A motor's rear shield has hollow corners, while the cover behind it is square. This part bridges the two and gives the cover its threads.
- Shield: a round boss 55.97 mm across and 5 mm long, with a 1.5 mm O-ring round it, 2.5 mm from the shield's flange.
- Four M4 screws at (±29.5, ±19) mm from the axis run through this part and the shield into the housing. Copper sealing rings, 8 mm across, lie under their heads.
- Cover: 74 mm square with 5 mm corner cuts, on a foam gasket. Its M3 screws stand at (±30.5, ±30.5) mm and reach 4.5 mm in.
- Spray water outside, about 100 °C.
- Annual need: 2,000.

The plate is 5 mm thick, so it ends flush with the boss, covers the O-ring and gives each M3 screw 4.5 mm of thread, one and a half diameters. In 6061-T6 that needs no inserts.

Its outline repeats the cover's, 74 mm square with 5 mm corner cuts, so the gasket is supported to its edge. The 56 mm bore is turned, because the O-ring seals against it. A 0.6 mm deep chamfer on the front side opens the bore to 57.2 mm and leads the cord in without cutting it.

The four M4 holes are plain, 4.5 mm across, with flat metal round them for the copper rings. The M3 holes are tapped right through, so the tap runs out freely.

CAD program (CadQuery, mm):

```python
"""Cover plate."""

import cadquery as cq

CLEAR = {3: 3.4, 4: 4.5, 5: 5.5, 6: 6.6}
PORT = (29.5, 19)  # the shields' screws
STATOR_D = 56
PLATE_T = 5
COVER = 74
COVER_CHAMFER = 5
COVER_SCREW = 30.5

plate = (
    cq.Workplane("XY")
    .box(COVER, COVER, PLATE_T, centered=(True, True, False))
    .edges("|Z")
    .chamfer(COVER_CHAMFER)
    .faces(">Z")
    .workplane()
    .hole(STATOR_D)
    .faces("<Z")
    .edges("%CIRCLE")
    .chamfer(0.6)
)

plate = (
    plate.faces(">Z")
    .workplane(origin=(0, 0, PLATE_T))
    .rarray(2 * PORT[0], 2 * PORT[1], 2, 2)
    .hole(CLEAR[4])
    .faces(">Z")
    .workplane(origin=(0, 0, PLATE_T))
    .rarray(2 * COVER_SCREW, 2 * COVER_SCREW, 2, 2)
    .hole(3)  # M3
)

result = plate
```
